A prosthetic finger's outer segment hangs on a pair of these plates, one each side of the middle joint. Taking the joint's 2 mm pin as origin, with x toward the tip and z toward the finger's back, the plate turns on that pin, holds a 2 mm coupler pin at x 4.7, z -4.7 and a 2 mm cross pin at x 19, z -0.6, and slides into a plastic slot 2.2 mm wide that spans z -3.6 to 2.4 and ends at x 22.8. The pair stands 4.4 mm apart inside a fork 9 mm wide. A 10 N load at the fingertip, 44.5 mm out, is shared by the two, and the coupler then pulls its pin with 120 N. Eight go into each hand, 320 a year, for dry indoor use.

Everything lies in one plane, so this is a flat laser-cut plate with its pin holes finished afterwards. Two plates, the 4.4 mm gap and the fork's 9 mm leave room for 2 mm sheet, with 0.3 mm free at each side. Stainless 304 needs no coating where the joint is open.

The joint's hole is 2.1 mm, to run on its pin. The other two are 1.98 mm, so the pins press in and tie the pair into one frame. Round the joint the plate has a radius of 4.3 mm, and round the coupler's pin 2.7 mm, which leaves 1.7 mm of metal for its 60 N share.

The tongue is 5.8 mm high and fills the slot but for 0.1 mm above and below. At its root each plate carries 5 N x 36 mm = 180 N mm; divided by 2 x 5.8² / 6, that is 16 MPa. Rounded inside corners lead the tongue into the eyes.

CAD program (build123d, mm):

```python
"""Tip plate, drawn flat: the origin is the joint's pin, X runs toward the tip, Y toward the finger's back (the brief's z), and the thickness lies along Z."""

import cmath
import math
from build123d import *

PIN_TIGHT = 1.98
PIN_FREE = 2.1
SHEET = 2  # thickness
TIP_ARM = 4.7 - 4.7j
TIP_PIN = 19 - 0.6j
PLATE_R = 4.3
TANG_TOP = 2.3
TANG_BOTTOM = -3.5
TANG_END = 22.4
CUT = Mode.SUBTRACT


def xy(point):
    return point.real, point.imag


def turned(point, angle):
    return point * cmath.rect(1, math.radians(angle))


def belt(*wheels):
    """The face inside a belt laid counter-clockwise round circles (centre, radius); a negative radius is an inside corner."""
    runs = []
    for (a, ra), (b, rb) in zip(wheels, wheels[1:] + wheels[:1]):
        out = turned((b - a) / abs(b - a), -math.degrees(math.acos((ra - rb) / abs(b - a))))
        runs.append((a + ra * out, b + rb * out))
    edges = []
    for (start, end), (following, _) in zip(runs, runs[1:] + runs[:1]):
        edges += [Edge.make_line(xy(start), xy(end)), Edge.make_tangent_arc(xy(end), xy(end - start), xy(following))]
    return Face(Wire(edges))


def flat_plate(outline, holes, thickness=SHEET):
    with BuildPart() as part:
        with BuildSketch():
            add(outline)
            for centre, d in holes:
                with Locations(xy(centre)):
                    Circle(d / 2, mode=CUT)
        extrude(amount=thickness)
    return part.part


outline = belt((0j, PLATE_R), (TIP_ARM, 2.7), (complex(8.7, TANG_BOTTOM - 1), -1), (complex(TANG_END - 2, TANG_BOTTOM + 2), 2),
               (complex(TANG_END - 2, TANG_TOP - 2), 2), (complex(4.5, TANG_TOP + 1), -1))

result = flat_plate(outline, [(0j, PIN_FREE), (TIP_ARM, PIN_TIGHT), (TIP_PIN, PIN_TIGHT)])
```
